Between the case and the lens of a round motorcycle instrument goes a ring that carries the glass and lights the dial; 20,000 are needed a year. Taking the case's front face as datum, the ring rests on a flat from 81.4 to 83.2 mm diameter, centres in the case's 77.8 mm bore, and holds an 80 x 3 mm lens with its rear face 1.4 mm in front, pressed down by a rubber seal; the rim round it is 84 mm inside, has a 74 mm opening and leaves 3 mm of height beside the lens. The dial is 74 mm across with its face 4 mm behind the datum, fixings at its edge stand 0.5 mm above that face, and lamplight rising through the gap round the dial must reach a scale between 60 and 66 mm diameter without the rider seeing the gap.

Light comes up outside the dial and has to turn inward. The underside is therefore a 45° cone, from 75.8 mm diameter at its foot to 73 mm at the throat. It is white, so it scatters light over the scale. The throat is 1 mm smaller than the dial and stands 2.6 mm above it, which leaves the light a way in and hides the gap up to about 11° off the axis (0.5 mm of overlap over 2.6 mm of height). From further aside, some of the gap shows.

ABS is moulded in white, and everything but the underside is then painted black, so that no bright ring shows round the dial.

A tapered skirt centres the ring in the case's bore, with 0.3 mm a side. Its foot stays 0.7 mm above the dial's fixings. The lens lies on a ledge that begins at 74.4 mm, just outside the rim's opening, in a recess of 80.6 mm. The wall round it rises only 1 mm, so the seal presses on glass alone.

The mould parts under the flange and is gated on the outer edge, which the rim covers.

The model, in OpenSCAD:

```openscad
// Spacer ring. z runs from the case's back toward the rider; the case's front face, the datum, is at z = CASE_H.

$fn = 96;

BEZEL_D = 85;
SPACER_MOUTH = 74.4;
SPACER_THROAT = 73;
CASE_D = 79;
CASE_H = 50;
CASE_T = 0.6;
BEZEL_T = 0.5;
LENS_D = 80;
LEDGE_T = 1.4;
LENS_Z = CASE_H + LEDGE_T;
DIAL_T = 0.8;
DIAL_Z = 45.2;
LIGHT_GAP = 2.6;
THROAT_Z = DIAL_Z + DIAL_T + LIGHT_GAP;
PLAY = 0.2;
STAKE_H = 0.5;

function unit(v) = v / norm(v);

// The arc that rounds corner p, on the way from a to b.
function fillet(a, p, b, radius, steps = 12) =
    let (
        u = unit(a - p),
        v = unit(b - p),
        half = acos(u * v) / 2,
        centre = p + unit(u + v) * radius / sin(half),
        first = p + u * radius / tan(half) - centre,
        start = atan2(first[1], first[0]),
        sweep = -sign(cross(u, v)) * (180 - 2 * half)
    )
    [for (i = [0 : steps])
        let (t = start + sweep * i / steps)
        centre + radius * [cos(t), sin(t)]];

// A round piece from the corners of its section: [diameter, z] or [diameter, z, fillet].
module turned(profile) {
    n = len(profile);
    points = [for (p = profile) [p[0] / 2, p[1]]];
    section = [for (i = [0 : n - 1])
        each len(profile[i]) == 3
            ? fillet(points[(i + n - 1) % n], points[i], points[(i + 1) % n], profile[i][2])
            : [points[i]]];
    rotate_extrude($fn = 360)
        polygon(section);
}

foot = DIAL_Z + DIAL_T + STAKE_H + 0.7;
rim = BEZEL_D - 2 * BEZEL_T - PLAY;
skirt = CASE_D - 2 * CASE_T - PLAY;
seat = LENS_D + 0.6;

turned([
    [SPACER_THROAT, THROAT_Z],
    [skirt - 1.8, foot],
    [skirt - 0.6, foot],
    [skirt, CASE_H, 0.5],
    [rim, CASE_H],
    [rim - 0.2, LENS_Z + 1],
    [seat + 0.2, LENS_Z + 1],
    [seat, LENS_Z, 0.2],
    [SPACER_MOUTH, LENS_Z]
]);
```
